Inside an aluminium arm tube of 37 mm bore, something must take the threads of two M4 screws that clamp a cast hinge sleeve on the tube from outside; the screws stand 31 mm apart along the tube, and their tips reach 6 mm into the bore. Three such pairs, on top and on both sides, share each tube with power leads that need a clear way of 24 mm along its axis. Each screw pulls with up to 3 kN, the joint vibrates, the part must stay in place while the sleeve is off, and 9,000 are needed a year.

A 1.5 mm tube wall holds too little thread, and loose nuts can't be reached inside the bore. One bar for each pair of screws solves both, and also spreads their pull along the wall.

Its back is curved to the bore's 18.5 mm radius, so that it beds on the wall instead of denting it. That constant section suits an extrusion in 6061-T6, sawn to 41 mm, drilled and tapped in a jig and tumbled. Glue on the curved back holds it while the screws are out.

It is 6 mm deep at the middle, which uses all the thread the screws can reach: 3,000 N over half of π x 4 x 6 mm² is 80 MPa in shear. Three bars leave a 25 mm way for the leads. The width is 8 mm, and 5 mm of bar stands beyond each hole's centre.

CAD program (build123d, mm):

```python
"""Nut bar, drawn as the top one of the three. x runs along the axis of the aluminium tube (the stub) toward the hinge, whose pivot lies below the origin; z points up."""

from build123d import *

TUBE_D = 40
STUB_WALL = 1.5
SLEEVE_SCREW_X = [-57, -26]
NUT_BAR = (41, 8, 6)  # three inside each stub; the sleeve's screws clamp the stub's wall between bar and sleeve


def nut_bar_section():
    """Its back fits the stub's bore."""
    bore = TUBE_D / 2 - STUB_WALL
    with BuildSketch() as section:
        with Locations((0, bore)):
            Rectangle(*NUT_BAR[1:], align=(Align.CENTER, Align.MAX))
        Circle(bore, mode=Mode.INTERSECT)
        fillet(section.vertices(), 0.5)
    return section.sketch


with BuildPart() as bar:
    with BuildSketch(Plane.YZ.offset(sum(SLEEVE_SCREW_X) / 2)):
        add(nut_bar_section())
    extrude(amount=NUT_BAR[0] / 2, both=True)
    with Locations(*[(x, 0, TUBE_D / 2) for x in SLEEVE_SCREW_X]):
        Hole(4 / 2, TUBE_D / 2)  # M4

result = bar.part
```
